A drawer needs something to stop against before it falls out. On its back is an upright button, 14 wide with a round end, and we want a fixed block for it to hit. Three a case, 900 a year.

Measure from the rear face and lower edge of the rail over the drawer. With the drawer fully open, the button's front face must be 83 behind the rail, and its tip reaches 9.5 above the rail's lower edge. The drawer's own top passes 2.5 below that edge, so nothing may hang lower.

Overhead, 13.5 up, is either the underside of a 19 wide wooden guide on the drawer's centre line or a flat floor. There is 356 of free width between the runners. Expect a 200 N jerk.

The block fills the whole 83 between rail and button. A jerk then pushes it endwise against the rail, and the glue overhead only has to keep it up.

It is maple, because the button strikes a small patch: about 112 mm² of its round end overlaps the block, so 200 N gives 1.8 MPa, repeated for years.

The height is 13.5, from the guide or floor down to the rail's lower edge, which keeps it clear of the drawer. At 38 wide it is twice the guide's width and leaves 12 beyond the button on each side.

It is a plain sawn strip cut to length, with no holes, and one size suits all three drawers.

The part in OpenSCAD (millimetres):

```openscad
// Stop block. Butts against the rail over a drawer, and meets the turn button.

$fn = 96;

BOARD = 19;
LEDGE = 13.5;
PROUD = 9;
DRAWER_INSIDE = 380;
TRAVEL = 280;  // two thirds of the box
BUTTON_T = 8;
STOP_W = 38;
DRAWER_Y = BOARD - PROUD;
STOP_L = DRAWER_Y + DRAWER_INSIDE - BUTTON_T - TRAVEL - BOARD;

translate([-STOP_W / 2, 0, 0])
    cube([STOP_W, STOP_L, LEDGE]);
```
